Between an aluminium arm plate and the idler wheel of a robot's flipper there is a gap of 2.5 mm, which a ring on the wheel's 20 mm axle must fill. An M8 screw draws the arm, the ring and the bearing's inner race together with about 6 kN. That race is 23.8 mm across; the outer race begins at 24.3 mm and turns with the wheel, flush with the inner one. The ring works outdoors, and 200 are made a year.

The ring must press on the race that stands still and stay clear of the one that turns, only 0.25 mm further out. A plain washer would either rub there or have less than a third of the face on the arm. I therefore turn it with two diameters.

Toward the bearing it is 23.5 mm across for the last 0.8 mm, just inside the inner race. Toward the arm it widens to 30 mm over 1.7 mm. The step keeps the wide part 0.8 mm away from the turning wheel.

The bore is 20.1 mm and slips over the axle. At 6 kN the narrow face bears 6000 / 116 mm² = 52 MPa and the wide one 6000 / 390 mm² = 15 MPa. Anodised 6061 takes both, and matches the arm, so the two don't corrode each other.

The part in CadQuery (millimetres):

```python
"""Tip washer. Its wide face lies on the arm, its narrow one on the inner ring."""

import cadquery as cq

FLIPPER_Y = 253.5
DISC_T = 12
WHEEL_W = 3 * DISC_T
INNER_ARM_Y = 233
TIP_BEARING = (20, 32, 7)  # 6804, sealed and stainless
TIP_COLLAR_D = 23.5
TIP_WASHER = (30, 1.7)

TIP_WASHER_T = FLIPPER_Y - WHEEL_W / 2 - INNER_ARM_Y
TIP_SLEEVE_BORE = TIP_BEARING[0] + 0.1

d, step = TIP_WASHER
washer = (
    cq.Workplane("XY")
    .circle(d / 2)
    .circle(TIP_SLEEVE_BORE / 2)
    .extrude(step)
    .union(
        cq.Workplane("XY")
        .circle(TIP_COLLAR_D / 2)
        .circle(TIP_SLEEVE_BORE / 2)
        .extrude(TIP_WASHER_T)
    )
)

result = washer
```
